- Keeps the wire off the steel at both ends of a motor's stator stack. Heights are measured from the stack's end.
- Stack: 29 mm bore and twelve teeth, 4 mm wide, whose sides run from 15.7 to 24.8 mm from the axis. The slots open 2 mm to the bore. Three holes of 1.45 mm lie 25.7 mm out, behind every fourth tooth.
- Coils: wound tightly over each tooth by a needle, up to 3 mm thick, and about 1.5 mm at the inner end. Slot paper stands 1.8 mm out along the tooth.
- At one end a circuit ring, 52 mm outside and 36.6 mm inside, must rest clear of the coils.
- The frame round it has a 54 mm bore. A 28 mm bearing passes through the middle.
- 200 V PWM supply; at least 1.5 mm from wire to steel. Winding up to 130 C, later potted.
- 40,000 a year.

One moulding serves both ends, so one tool makes all 40,000. PBT with 30 % glass stands the winding's heat and the pull of the wire.

Each tooth gets a saddle 2.6 mm high. Its upper edges are rounded to 0.8 mm so that the wire isn't bent sharply. That leaves 2.6 - 0.8 = 1.8 mm of straight side, as high as the paper stands. The wire's shortest way to the steel runs over the paper's edge and down behind it, so it is at least 1.8 mm, where 1.5 mm is needed. The wire reaches 2.6 + 3 = 5.6 mm at most, so the outer cheek is 6 mm high: it holds the coil in and carries the circuit ring 0.4 mm clear of it. At the inner end the wire is only about 4.1 mm high, and a cheek of 4.2 mm is enough.

The outer cheek is one ring, 53.6 mm across, which ties the twelve teeth together and clears the frame by 0.2 mm. Three pegs of 1.3 mm locate it on the stack. The tool parts at the sole, with 0.6 degrees of draft on the cheeks. The gate sits on a small flat, so its stub doesn't touch the frame.

The part in FreeCAD (millimetres):

```python
"""End insulator."""

import math
import FreeCAD as App
import Part
from FreeCAD import Vector

TEETH, TOOTH_PHASE = 12, 15
STATOR_BORE = 29
TOOTH_W, SLOT_MOUTH, TIP_R, SHOE_R, YOKE_R, PUNCH_R = 4, 2, 15.1, 15.7, 24.8, 0.25
PEG_R = 25.7
PEG_D = 1.3
PEG_L = 1.5
TOOTH_ANGLES = [TOOTH_PHASE + k * 360 / TEETH for k in range(TEETH)]
HALF_SLOT = 180 / TEETH
INSULATOR_D, INSULATOR_BORE, SADDLE_H, SADDLE_R, INNER_CHEEK_H, OUTER_CHEEK_H, CHEEK_DRAFT = 53.6, STATOR_BORE + 0.4, 2.6, 0.8, 4.2, 6, 0.6
GATE_FLAT = 0.5  # behind a tooth, where the cheek is thickest; keeps the gate's vestige off the frame
COIL_FOOT = 16.4
Z = Vector(0, 0, 1)


def polar(r, angle):
    return r * math.cos(math.radians(angle)), r * math.sin(math.radians(angle))


PEG_HOLES = [polar(PEG_R, a) for a in TOOTH_ANGLES[::4]]


def drafted(points, length, angle):
    """The counterclockwise outline drawn up along z, narrowing by the draft angle; a negative angle widens it."""
    inset = length * math.tan(math.radians(angle))
    low = [Vector(x, y, 0) for x, y in points]
    high = []
    for before, p, after in zip(low[-1:] + low[:-1], low, low[1:] + low[:1]):
        m = Z.cross((p - before).normalize())
        n = Z.cross((after - p).normalize())
        high.append(p + (m + n) * (inset / (1 + m.dot(n))) + Vector(0, 0, length))
    outlines = [low, high]
    for i in range(len(low)):
        outlines.append([low[i - 1], low[i], high[i], high[i - 1]])
    faces = [Part.Face(Part.makePolygon(o + [o[0]])) for o in outlines]
    return Part.makeSolid(Part.makeShell(faces))


def beside_slot(radius, across):
    """A point so far out along a slot and so far from its middle, in the frame of the tooth beside it, whose middle is x."""
    p = App.Rotation(Z, HALF_SLOT).multVec(Vector(radius, -across, 0))
    return p.x, p.y


def make_end_insulator():
    """z = 0 lies on the stack, and x runs along the first tooth. A saddle and an inner cheek on each tooth; the outer cheek is one ring, and carries the connection ring."""
    rim = Part.makeCone(INSULATOR_D / 2, INSULATOR_D / 2 - OUTER_CHEEK_H * math.tan(math.radians(CHEEK_DRAFT)), OUTER_CHEEK_H)
    rim.rotate(Vector(0, 0, 0), Z, 180)  # the seam falls in the gate flat
    flat = GATE_FLAT - INSULATOR_D / 2
    rim = rim.common(drafted([(flat, -INSULATOR_D), (INSULATOR_D, -INSULATOR_D), (INSULATOR_D, INSULATOR_D), (flat, INSULATOR_D)], OUTER_CHEEK_H, CHEEK_DRAFT))
    corner_r = YOKE_R / math.cos(math.radians(HALF_SLOT))
    yoke = [polar(corner_r, HALF_SLOT + k * 360 / TEETH) for k in range(TEETH)]
    rim = rim.cut(drafted(yoke, OUTER_CHEEK_H, -CHEEK_DRAFT))

    tip, bore = (beside_slot(r, SLOT_MOUTH / 2) for r in (TIP_R - PUNCH_R / 2, INSULATOR_BORE / 2))
    side = [bore, tip, (SHOE_R - PUNCH_R / 2, TOOTH_W / 2), (COIL_FOOT, TOOTH_W / 2)]
    shoe = [(x, -y) for x, y in side] + side[::-1] + [(INSULATOR_BORE / 2 + PUNCH_R / 2, 0)]

    saddle = Part.makeBox(YOKE_R + SADDLE_R - SHOE_R, TOOTH_W, SADDLE_H, Vector(SHOE_R, -TOOTH_W / 2, 0))
    saddle = saddle.makeFillet(SADDLE_R, [e for e in saddle.Edges if e.BoundBox.XLength > 1 and e.CenterOfMass.z > SADDLE_H / 2])
    tooth = saddle.fuse(drafted(shoe, INNER_CHEEK_H, CHEEK_DRAFT))

    peg = Part.makeCylinder(PEG_D / 2, PEG_L, Vector(PEG_R, 0, -PEG_L))
    peg = peg.makeChamfer(PUNCH_R, [e for e in peg.Edges if e.CenterOfMass.z < -0.9 * PEG_L])

    teeth = [tooth.rotated(Vector(0, 0, 0), Z, k * 360 / TEETH) for k in range(TEETH)]
    pegs = [peg.rotated(Vector(0, 0, 0), Z, k * 360 / len(PEG_HOLES)) for k in range(len(PEG_HOLES))]
    return rim.multiFuse(teeth + pegs).removeSplitter()


result = make_end_insulator()
Part.show(result)
```
